Pressed by the thumb with up to 25 N, this part slides 8 mm down the back of a pipette and drives a sleeve that sheds the tip. Datum: handle axis, x rearward, z up from the handle's lower end; mm.

- Handle: rounded back of R12.5 between two flat faces at x = 10.8, with a ridge to x = 16.3 from z = 15.5 to 64.
- Rear cover: inner face at x = 18.4, top at z = 103.5 with a guide slot 8.8 wide.
- Stop: two cheeks on the handle, y = 2.1 to 4.2 on each side, up to x = 16, tops at z = 67, falling 3° rearward from x = 10.8.
- Return spring: 3.7 across, at x = 14.5, standing between the cheeks on z = 64. It is 34 long at rest and gives 3.7 to 6.7 N.
- Sleeve: flange top at z = 2.6. Its latch, 4 wide, has a barb that points rearward to x = 17.5, from z = 11.5 to 14.5. The pusher must lift the sleeve by it.
- ABS neighbours, no grease, ethanol wiping. 50,000 a year.

It slides dry on ABS, so it is moulded in acetal, with every hollow open toward the handle.

Between ridge and cover there are only 2.1 mm. The lower part is therefore a flat strip 8.4 mm wide and 1.7 mm thick, with 0.2 mm on either face. Handle and cover keep it from buckling. An eye, 4.4 x 3.5 mm, takes the sleeve's barb. Beside it about 6.7 mm² remain, so 25 N gives 3.7 MPa.

From z = 75 up, side walls stiffen the strip. Their lower ends stand 8 mm above the cheeks and land on them at full travel. The channel between them houses the spring, which pushes up against a 2 mm web at z = 98.

The thumb pad narrows from 17 to 12 mm and is hollowed so that it does not sink. Its underside, at z = 115.3, stays 3.8 mm above the cover when pressed. The lower end stops 0.3 mm above the flange, so that the latch can click in.

The model, in CadQuery:

```python
"""Ejector pusher."""

import cadquery as cq
from math import radians, tan

DRAFT = 0.6  # degrees
SLOPE = tan(radians(DRAFT))
SHUT_OFF = 3  # degrees, at the edges where a mould's core shuts on its cavity
SNAP_PLAY = 0.3  # the sleeve's latch can go so far past its ledge
EJECT = 8
BULGE_R = 12.5
WALL = 1.6
SEAM_X = 10.8
BACK_X = 20
TOP_TILT = 8
MOUTH_H = 2.6
RIDGE_X = 16.3
RIDGE_TO = 64
CHEEK_H = 3
CAP_Z = 141.5
LATCH_Z = 11.5
LATCH_W = 4
EYE_H = 3.5
PUSHER_W, PUSHER_X, STRAP_X = 8.4, BACK_X - WALL - 0.2, RIDGE_X + 0.2
PAD_X, THUMB_Z, THUMB_H, THUMB_X, THUMB_W = SEAM_X + 0.3, 115.3, 5.7, 27, (17, 12)
EJECTOR_SPRING = (0.45, 3.7, 28, 44, 34)
CHANNEL_W = EJECTOR_SPRING[1] + 0.5
HOLLOW_R, SEAT_R = 0.9, 0.3  # the pusher's inside corners: half its wall, and less where the spring's end coil lies


def pusher_plan(z):
    y, lean = PUSHER_W / 2, (PUSHER_X - SEAM_X) * SLOPE
    return (
        cq.Workplane("XY", origin=(0, 0, z))
        .polyline([(SEAM_X, -y - lean), (PUSHER_X, -y), (PUSHER_X, y), (SEAM_X, y + lean)])
        .close()
    )


def pusher_hollow(low, high, wide, deep=STRAP_X, radius=0, draft=DRAFT):
    """A drafted hollow between two heights, open toward the handle, its corners rounded by radius."""
    hollow = (
        cq.Workplane("YZ", origin=(SEAM_X, 0, (low + high) / 2))
        .rect(wide + 0.1, high - low + 0.1)
        .extrude(deep - SEAM_X, taper=draft)
    )
    if radius:
        hollow = hollow.edges("not <X").fillet(radius)
    return hollow


def make_pusher_room():
    """What the pusher leaves free: the handle's bulge and ridge, the spring's channel, hollows in stem and pad, and the latch's eye"""
    seat, rails = RIDGE_TO + EJECTOR_SPRING[4], RIDGE_TO + CHEEK_H + EJECT
    channel = (
        pusher_hollow(RIDGE_TO, seat, CHANNEL_W)
        .faces(">X").edges("|Z").fillet(HOLLOW_R)
        .faces(">Z").edges("not <X").fillet(SEAT_R)
    )
    # it leads the spring into the channel
    low_y = (CHANNEL_W + 4) / 2
    high_y = low_y - 6 / tan(radians(63))
    mouth = (
        cq.Workplane("YZ", origin=(SEAM_X, 0, rails))
        .polyline([(-low_y, -3), (low_y, -3), (high_y, 3), (-high_y, 3)])
        .close()
        .extrude(STRAP_X - SEAM_X, taper=DRAFT)
        .faces(">X").edges("not |Y").fillet(HOLLOW_R)
    )
    return (
        cq.Workplane("XY")
        .circle(BULGE_R + 0.3)
        .extrude(CAP_Z)
        .union(channel)
        .union(mouth)
        .union(pusher_hollow(0, rails, 2 * PUSHER_W, radius=0.5, draft=SHUT_OFF))
        .union(pusher_hollow(seat + 2, THUMB_Z, CHANNEL_W, radius=HOLLOW_R))
        .union(pusher_hollow(THUMB_Z + 1.4, THUMB_Z + 2.9, PUSHER_W + 2, THUMB_X - 5, radius=0.6))
        .union(pusher_hollow(LATCH_Z, LATCH_Z + EYE_H, LATCH_W + 0.4, PUSHER_X))
    )


# thumb pad
pad_l = THUMB_X - PAD_X
pad_side = (
    cq.Workplane("XZ")
    .polyline([
        (PAD_X, THUMB_Z),
        (THUMB_X, THUMB_Z + pad_l * SLOPE),
        (THUMB_X, THUMB_Z + THUMB_H - pad_l * tan(radians(TOP_TILT))),
        (PAD_X, THUMB_Z + THUMB_H),
    ])
    .close()
    .extrude(THUMB_W[0], both=True)
)
pad = (
    cq.Workplane("XY", origin=(0, 0, THUMB_Z))
    .polyline([
        (PAD_X, -THUMB_W[0] / 2),
        (THUMB_X, -THUMB_W[1] / 2),
        (THUMB_X, THUMB_W[1] / 2),
        (PAD_X, THUMB_W[0] / 2),
    ])
    .close()
    .extrude(THUMB_H)
    .edges("|Z").edges(">X").fillet(4)
    .intersect(pad_side)
    .faces(">Z").edges("not <X").fillet(2)
    .faces("<Z").edges("not <X").fillet(0.8)
)

stem = (
    pusher_plan(MOUTH_H + SNAP_PLAY)
    .extrude(THUMB_Z + 1 - MOUTH_H - SNAP_PLAY)
    .edges("|Z").edges(">X").fillet(0.6)
)

result = pad.union(stem).cut(make_pusher_room())
```
